Design the fixed half of a spraying drone's folding arm joint; 1,000 a year. Datum: arm axis, x outward from the joint face, y toward the hinge pin.

Two 3 mm plates hold it at z = ±25. Both have 5.5 holes at (-51, ±11) and a 6 mm dowel hole at (-65, -11). The plate at -25 lies against a side beam, 24 wide and 30 high, and adds 6.6 holes for the beam's M6 screws at (-79, -11) and (-96.2, 11), and a dowel slot at (-80, 11). The other adds a 5.5 hole at (-79, -11), a 3.4 at (-79, 11) and a slot at (-93, 11). Whichever lies below has 3.4 holes at (-63, ±3.5).

The arm's 14 mm tongue turns 127° on an 8 mm pin at (0, 15), rolled 13° about x, as the arm folds. A sleeve locks the joint: 50.6 bore from x = -41, M50 x 2 from -33 to -18, then 47 bore. A 48 x 1.5 O-ring seals its mouth. A 21 x 10 mm plug passes at y = -5. Rotor thrust is 240 N at x = 558. Leads pass behind: stay within 82 mm, measured 38° from x toward y.

Thrust puts 240 x 0.558 = 134 N m through the joint, and the sleeve should carry it by fit, not by tightness. So the land is 50.54 and the collar 46.94, each with 0.06 of play in the sleeve, and the M50 x 2 thread between them only pulls.

I turn it from 6061-T6 bar, so that land, thread and collar are true to each other, then mill the rest. The back becomes a block 40 wide and 50 high that fills the room between the plates. Its end is cut at 38°, 81 mm back, clear of the leads.

A 32 mm bore takes the leads. At the 47 mm thread relief the section is 8,000 mm³, so 142 N m gives 18 MPa.

The fork's slot is 14.2 wide for the 14 mm tongue. The pin's hole is reamed 0.02 under size, and a 25 mm way runs past it at y = -5. Dowel holes, also reamed for a press fit, take the shear; the screws only clamp. Both faces have the M3 pair, as either may lie below.

The part in build123d (millimetres):

```python
"""Arm root right."""

import functools
import math
from collections import namedtuple
from build123d import *

RIGHT = 1
ARM_ANGLE = 38  # off the cross axis
ROOT_H = 50  # also the room between two plates
HINGE_ROLL = 13
PIN_D = 8
PIN_OFFSET = 15
KNUCKLE = 7.5
TONGUE = 14
FORK_PLAY = 0.1
FORK_DEPTH = 18
KNUCKLE_R = 5
WAY_D, WAY_L, WAY_OFFSET = 25, 26, -5  # the leads' way past the pin, which an XT90 plug passes
COLLAR_D = 47
LOCK_D = 50
LOCK_FROM = -18
LOCK_TO = -30
LOCK_RELIEF = 4
ARM_NECK_D = 41
SPLINT_PLAY = 0.06  # the sleeve is a splint too, which fits the root's land, the collars of root and arm, and the arm's neck so closely
RING_AT = -37.5
RING_BORE = 48
RING_GROOVE = 2
SLEEVE_MOUTH = 50.6
PAWL_SCREWS = [(-63, -3.5), (-63, 3.5)]
ROOT_D, ROOT_W, ROOT_FRONT, ROOT_BACK, ROOT_BORE = 60, 40, -42, -116, 32
ROOT_MITRE = 81  # its back is cut off along the beam, this far inboard of the butt faces
ROOT_ROW, ROOT_NEAR, ROOT_FAR = 11, -51, -79
ROOT_SCREWS, ROOT_THIRD_SCREW, ROOT_COVER_SCREW = [(ROOT_NEAR, -ROOT_ROW), (ROOT_NEAR, ROOT_ROW)], (ROOT_FAR, -ROOT_ROW), (ROOT_FAR, ROOT_ROW)
BEAM_SCREWS = [ROOT_THIRD_SCREW, (ROOT_FAR - 2 * ROOT_ROW * math.tan(math.radians(ARM_ANGLE)), ROOT_ROW)]  # two M6 in line along the beam
BEAM_DOWELS, FAR_DOWELS = [[((ROOT_NEAR + ROOT_FAR) / 2, -ROOT_ROW), (u, ROOT_ROW)] for u in (-80, -93)]  # two dowels into each plate take the shear, and the screws only clamp
ROOT_DOWEL_D = 6
ROOT_DOWEL_L = 12
HINGE_PIN_PRESS, DOWEL_PRESS = 0.02, 0.02  # their holes are reamed so much under size
PITCH = {3: 0.5, 4: 0.7, 5: 0.8, 6: 1, 8: 1.25, 10: 1.5}


def rectangle(x0, x1, y0, y1):
    return [(x0, y0), (x1, y0), (x1, y1), (x0, y1)]


def outline(corners, radius=0):
    with BuildSketch() as flat:
        with BuildLine():
            Polyline(*corners, close=True)
        make_face()
        if radius:
            fillet(flat.vertices(), radius)
    return flat.sketch


def turned(profile, axis=Axis.Z):
    """A solid of revolution from corners (radius, place along the axis)."""
    with BuildPart() as part:
        with BuildSketch(Plane.XZ):
            add(outline([(r, z) if axis == Axis.Z else (z, r) for r, z in profile]))
        revolve(axis=axis)
    return part.part


def rod(start, along, d, length):
    return Solid.make_cylinder(d / 2, length, Plane(start, z_dir=along))


def block(x0, x1, y0, y1, z0, z1):
    return Solid.make_box(x1 - x0, y1 - y0, z1 - z0, Plane((x0, y0, z0)))


Drill = namedtuple("Drill", "at along d depth tap tap_depth pitch ream countersink", defaults=(None,) * 5)


def tapped(at, along, size, length, pitch=None):
    pitch = pitch or PITCH[size]
    return Drill(at, along, round(size - pitch, 1), length + 3 * pitch + 0.3 * size, size, length, pitch)


def drilled(holes):
    """What these holes take away; a hole's depth counts to the drill's point."""
    bores = []
    for hole in holes:
        d = hole.ream or hole.d
        mouth = [(hole.tap / 2, 0), (hole.tap / 2, hole.tap_depth), (d / 2, hole.tap_depth)] if hole.tap else [(d / 2, 0)]
        if hole.countersink:
            mouth = [(hole.countersink / 2, 0), (d / 2, (hole.countersink - d) / 2)]
        bores.append(Plane(hole.at, z_dir=hole.along) * turned([(0, 0), *mouth, (d / 2, hole.depth - 0.3 * d), (0, hole.depth)]))
    return bores


KNUCKLE_IN = PIN_OFFSET - KNUCKLE
LAND_R, COLLAR_R, ARM_NECK_R = ((bore - SPLINT_PLAY) / 2 for bore in (SLEEVE_MOUTH, COLLAR_D, ARM_NECK_D))
RING_SIDES, LAND_FROM = (RING_AT + RING_GROOVE / 2, RING_AT - RING_GROOVE / 2), LOCK_TO - LOCK_RELIEF
ROOT_PROFILE = [(0, KNUCKLE), (COLLAR_D / 2 - 3, KNUCKLE), (COLLAR_R, KNUCKLE - 4), (COLLAR_R, LOCK_FROM), (LOCK_D / 2, LOCK_FROM - 1.5), (LOCK_D / 2, LOCK_TO), (COLLAR_D / 2, LOCK_TO), (COLLAR_D / 2, LAND_FROM),
                (LOCK_D / 2, LAND_FROM), (LAND_R, LAND_FROM - 0.6), (LAND_R, ROOT_FRONT + 0.6), (LAND_R + 0.6, ROOT_FRONT),
                (ROOT_D / 2, ROOT_FRONT), (ROOT_D / 2, ROOT_BACK), (ROOT_BORE / 2, ROOT_BACK), (ROOT_BORE / 2, -FORK_DEPTH - 5), (0, -FORK_DEPTH - 5)]


def knuckle_waste(way):
    """What goes from a turned end to leave the butt face and a rounded knuckle, which stands out along way * x."""
    with BuildPart() as waste:
        with BuildSketch() as flat:
            add(outline([(0, -COLLAR_D), (0, KNUCKLE_IN), (way * KNUCKLE, KNUCKLE_IN), (way * KNUCKLE, COLLAR_D), (way * COLLAR_D, COLLAR_D), (way * COLLAR_D, -COLLAR_D)]))
            fillet(flat.vertices().sort_by_distance((way * KNUCKLE, KNUCKLE_IN, 0))[0], KNUCKLE_R)
        extrude(amount=COLLAR_D, both=True)
    return waste.part


def root_holes(side):
    holes = [tapped((u, v, way * ROOT_H / 2), (0, 0, -way), 5, 11) for u, v in ROOT_SCREWS for way in (1, -1)]
    holes += [tapped((*at, side * ROOT_H / 2), (0, 0, -side), size, length) for at, size, length in ((ROOT_THIRD_SCREW, 5, 11), (ROOT_COVER_SCREW, 3, 7))]
    holes += [tapped((*at, -side * ROOT_H / 2), (0, 0, side), 6, 20) for at in BEAM_SCREWS]  # through into the bore
    holes += [tapped((*at, way * ROOT_H / 2), (0, 0, -way), 3, 5.5) for at in PAWL_SCREWS for way in (1, -1)]  # either face may lie below
    holes += [Drill((*at, way * ROOT_H / 2), (0, 0, -way), ROOT_DOWEL_D - 0.2, ROOT_DOWEL_L, ream=ROOT_DOWEL_D - DOWEL_PRESS) for way, dowels in ((-side, BEAM_DOWELS), (side, FAR_DOWELS)) for at in dowels]
    hinge = Plane(Rot(side * HINGE_ROLL, 0, 0))
    return holes + [Drill(tuple(hinge.from_local_coords((0, PIN_OFFSET, COLLAR_D / 2 - 3))), tuple(-hinge.z_dir), PIN_D - 0.2, COLLAR_D, ream=PIN_D - HINGE_PIN_PRESS)]


@functools.cache
def make_arm_root_right():
    roll, slot = Rot(HINGE_ROLL, 0, 0), TONGUE / 2 + FORK_PLAY
    with BuildPart() as root:
        add(turned(ROOT_PROFILE, Axis.X))
        add([block(ROOT_BACK, ROOT_FRONT, -ROOT_W / 2, ROOT_W / 2, -ROOT_H / 2, ROOT_H / 2) + block(ROOT_FRONT, KNUCKLE, -ROOT_D, ROOT_D, -ROOT_D, ROOT_D)], mode=Mode.INTERSECT)
        add(turned(rectangle(RING_BORE / 2, ROOT_D, *RING_SIDES), Axis.X), mode=Mode.SUBTRACT)
        split(bisect_by=Plane(Rot(0, 0, ARM_ANGLE) * Plane.YZ.offset(-ROOT_MITRE).location), keep=Keep.TOP)
        add(roll * knuckle_waste(1), mode=Mode.SUBTRACT)
        add(roll * block(-FORK_DEPTH, KNUCKLE, WAY_OFFSET, ROOT_D, -slot, slot), mode=Mode.SUBTRACT)
        add(roll * rod((KNUCKLE, WAY_OFFSET, 0), (-1, 0, 0), WAY_D, KNUCKLE + WAY_L), mode=Mode.SUBTRACT)
        add(drilled(root_holes(RIGHT)), mode=Mode.SUBTRACT)
    return root.part


result = make_arm_root_right()
```
